- Rigid inner gear of a strain wave reducer, and the flange that a robot arm bolts to.
- Datum: z from the bearing ring's front face, outward.
- Bearing ring: 38 mm bore, 4 deep; M3 threads at twelve places on a 44 mm circle.
- Arm link: flat, with a 50 H7 recess. Eight M3 bolts pass through; every third place holds a low-head screw (head 5.5 × 2 mm) that must lie below the face.
- Mating gear: 200 outer teeth, module 0.175, datum circle 35.14 mm, full teeth from z −0.7 to 5.3, edge at z 5.8. Flanks are double arcs, 0.245 mm convex and 0.28 hollow, meeting at 12°. Two opposite lobes push it out by 0.175 mm.
- One output turn per 101 input turns, with the mating gear held.
- Load: 54 N m of torque, 74 N m of tilt; greased.
- Quantity: 12,000 a year.

A ratio of 101 with two lobes means two teeth more than the mating gear: 202, on a 35.49 mm datum circle, so that a push of one module brings full mesh. The teeth run right through, which lets a broach cut them in a straight pass. Ductile iron from continuous-cast tube broaches cleanly, and its graphite helps it run against steel.

The flange is 6 mm thick, so the arm's face clears the flexing gear's edge by 0.2 mm. A 2 mm spigot, ground to 37.995, centres the teeth on the bearing and carries them back past the rear end of the mating gear's full teeth.

The twelve holes are 3.5 mm. They leave 2.3 mm to the tooth roots and 1.25 to the rim. The four screw pockets are 6 mm wide and open to the rim, so a cutter can enter from the side. At 3.1 deep they put the heads 1.1 mm below the face and leave a 2.9 mm floor.

The model, in build123d:

```python
"""Circular spline.

z runs outward from the rear face of the whole gear unit. The bearing ring's front face, the brief's datum, lies at z 17.5 (INNER_FRONT)."""

from math import asin, cos, pi, radians, sin
from build123d import *

BRIM_T = 2.4
OUTER_W = 14.1
STEP = 7.0
SPLINE_W = 6.0
OUTER_FRONT = BRIM_T + OUTER_W
LENGTH = OUTER_FRONT + STEP
INNER_FRONT = LENGTH - SPLINE_W
EDGE = 0.3  # edge break and lead-in
BOLT_HOLE = 3.5
SPLINE_D = 50.0
SPLINE_EDGE = 0.5
OUTPUT_PCD = 44.0
OUTPUT_HOLES = 12
OUTPUT_SINK = 4.2
FRONT_SCREWS = 4
POCKET_W = 6.0
POCKET_DEPTH = 3.1
POCKET_EDGE = 0.3
SPIGOT_D, SPIGOT_L, SPIGOT_PLAY = 38.0, 2.0, 0.005  # centres the teeth on the bearing; spigot and bore are ground, and paired by gauge within 0.003
MODULE, PRESSURE_ANGLE, SHIFT = 0.175, 12, 0.4  # the angle holds on the datum circle, where the two arcs of a flank meet
FLEX_TEETH = 200
RIGID_TEETH = FLEX_TEETH + 2
RIGID_DATUM_D = MODULE * (RIGID_TEETH + 2 * SHIFT)
ADDENDUM = 0.7 * MODULE  # the teeth engage twice as deep
TIP_ARC, FOOT_ARC = 1.4 * MODULE, 1.6 * MODULE  # radii of a flank's convex and hollow part
BACKLASH = 0.001
RIGID_TIP_D = RIGID_DATUM_D - 2 * ADDENDUM


def band(d0, d1, z0, z1, mode=Mode.ADD):
    """A rectangle of a half section, between two diameters and two heights."""
    return Polygon((d0 / 2, z0), (d1 / 2, z0), (d1 / 2, z1), (d0 / 2, z1), align=None, mode=mode)


def corners(section, *places):
    """The corners of a half section at the given (diameter, height)."""
    return [section.vertices().sort_by_distance((d / 2, z, 0))[0] for d, z in places]


def gap_arcs(teeth, datum_d, side):
    """The five arcs of the tooth gap on +x, each by three points, from just over one tip to the next.
    side is 1 for outer teeth, -1 for inner."""
    datum, lean = datum_d / 2, radians(PRESSURE_ANGLE)
    half = (pi * datum_d / teeth + BACKLASH) / 4

    def flank(radius, height):
        """(height over the datum, half width) along an arc that starts on the datum."""
        end = asin(sin(lean) + height / radius)
        return [(radius * (sin(a) - sin(lean)), half + radius * (cos(lean) - cos(a))) for a in (lean, (lean + end) / 2, end)], end

    tip, _ = flank(TIP_ARC, ADDENDUM + MODULE / 8)
    foot, slope = flank(-FOOT_ARC, -ADDENDUM)
    depth, width = foot[-1]
    one_side = [*tip[::-1], *foot[1:]]
    gap = [*((h, -w) for h, w in one_side), (depth - width * (1 - sin(slope)) / cos(slope), 0), *one_side[::-1]]
    points = [((datum + side * h) * cos(w / datum), (datum + side * h) * sin(w / datum)) for h, w in gap]
    return [points[k:k + 3] for k in range(0, len(points) - 1, 2)]


def gap_section(teeth, datum_d, side):
    arcs = gap_arcs(teeth, datum_d, side)
    with BuildSketch() as gap:
        with BuildLine():
            for arc in arcs:
                ThreePointArc(*arc)
            Line(arcs[-1][-1], arcs[0][0])
        make_face()
    return gap.sketch


spigot, rear = SPIGOT_D - SPIGOT_PLAY, INNER_FRONT - SPIGOT_L
gap = gap_section(RIGID_TEETH, RIGID_DATUM_D, -1)
with BuildPart() as spline:
    with BuildSketch(Plane.XZ) as section:
        band(RIGID_TIP_D, SPLINE_D, INNER_FRONT, LENGTH)
        band(RIGID_TIP_D, spigot, rear, INNER_FRONT)
        chamfer(corners(section, (SPLINE_D, LENGTH)), SPLINE_EDGE)
        chamfer(corners(section, (SPLINE_D, INNER_FRONT), (spigot, rear), (RIGID_TIP_D, rear), (RIGID_TIP_D, LENGTH)), EDGE)
    revolve(axis=Axis.Z)
    # Inner teeth
    with BuildSketch():
        with PolarLocations(0, RIGID_TEETH):
            add(gap)
    extrude(amount=LENGTH, mode=Mode.SUBTRACT)
    # Bolt holes
    with Locations((0, 0, LENGTH)), PolarLocations(OUTPUT_PCD / 2, OUTPUT_HOLES):
        CounterSinkHole(BOLT_HOLE / 2, OUTPUT_SINK / 2, counter_sink_angle=90)
    # Screw pockets, open to the rim
    with BuildSketch(Plane.XY.offset(LENGTH)):
        with PolarLocations((OUTPUT_PCD + POCKET_W) / 2, FRONT_SCREWS):
            SlotCenterToCenter(POCKET_W, POCKET_W)
    extrude(amount=-POCKET_DEPTH, mode=Mode.SUBTRACT)
    with BuildSketch(Plane.XY.offset(LENGTH)):
        with PolarLocations((OUTPUT_PCD + POCKET_W) / 2, FRONT_SCREWS):
            SlotCenterToCenter(POCKET_W, POCKET_W + 2 * POCKET_EDGE)
    extrude(amount=-POCKET_EDGE, taper=45, mode=Mode.SUBTRACT)

result = spline.part
```
